To align a wafer, the operator of a mask aligner first lowers it 0.15 mm from the mask. This part does that: it turns about 27° in the end of the lifting beam and carries the upright ram.

Heights are from the underside of the beam's eye.

- Eye: steel, 10 mm thick, tapped M16 x 2.
- Arm that turns the part: 2 mm sheet, lying at 11 to 13 mm. Its 10.2 mm hole has one flat, 4.4 mm from the centre. An M10 x 1 nut, 5 mm thick, lies on it.
- Ram: a flat hardened foot, 26 mm across. It stands on a 6 mm bearing ball, carried on the part's axis with its top at 21 mm.

The beam tilts about 6° during the lift while the ram stays upright. Below the eye 3 mm are free. The ram presses down with 25 N; the arm is pushed with about 9 N, and hand blunders don't reach it. 100 a year.

A screw of 2 mm pitch gives 27/360 x 2 = 0.15 mm. The ram's 25 N always presses its thread onto the same flanks, so thread clearance doesn't show as play. Phosphor bronze runs well in the steel eye.

The M16 thread is 12 mm long and stands 1 mm out of the eye on both sides. Its upper end is the arm's shoulder, so the arm can sink by 0.15 mm without touching the beam. Above it an M10 x 1 neck takes the nut, and a flat 4.3 mm from the axis keys the arm.

The ball sits in a 5.98 mm bore, 4 mm deep, and stands 2 mm proud. When the beam tilts by 6°, the neck's rim stays about 1.5 mm clear of the ram's foot. Between bore and flat, 1.3 mm of bronze remains.

Thread and ball seat are turned in one set-up. An eccentric ball would be dragged sideways under the ram at each turn.

The flat fixes the arm's angle, and so the height at which the thread holds the part. Cut at random to the thread's start, the flat would leave the part up to half a pitch, 1 mm, too high or too low, and at worst the arm would lie on the beam. So the flat is milled last. The part is turned into its own beam's eye until the shoulder stands 1 mm out, the neck is marked where the flat of the arm comes in its lowered place, the flat is milled there and the two stay together. The arm doesn't pass over a neck that is still round, so a spare arm, its hole bored out to a full 10.2 mm circle and the flat's place scribed beside it, serves as the marking gauge. An error of 10° shifts the height by only 0.06 mm.

The part in CadQuery (millimetres):

```python
"""Separation screw. Turns in the beam's eye; the ram stands on the hardened ball in its tip.

Z points up; the underside of the beam's eye is at Z = 50.
"""

import cadquery as cq

RAM = (71, 124.5)
BEAM_Z = (50, 60)
SEPARATION_Z = (61, 63)
TIP_BALL_D = 6

screw = (
    cq.Workplane("XZ")
    .polyline([
        (0, BEAM_Z[0] - 1),
        (13 / 2, BEAM_Z[0] - 1),
        (16 / 2, BEAM_Z[0] + 0.5),
        (16 / 2, SEPARATION_Z[0]),
        (10 / 2, SEPARATION_Z[0]),
        (10 / 2, RAM[0] - 2.5),
        (9 / 2, RAM[0] - 2),
        (0, RAM[0] - 2),
    ])
    .close()
    .revolve(360, (0, 0, 0), (0, 1, 0))
)

ball_seat = (
    cq.Workplane("XY", origin=(0, 0, RAM[0] - TIP_BALL_D))
    .circle((TIP_BALL_D - 0.02) / 2)
    .extrude(TIP_BALL_D)
)
# Milled last, at the angle marked in the part's own beam's eye
flat = (
    cq.Workplane("XY")
    .box(6 - 4.3, 10, 70 - SEPARATION_Z[0], centered=(False, True, False))
    .translate((4.3, 0, SEPARATION_Z[0]))
)

result = screw.cut(ball_seat).cut(flat)
```
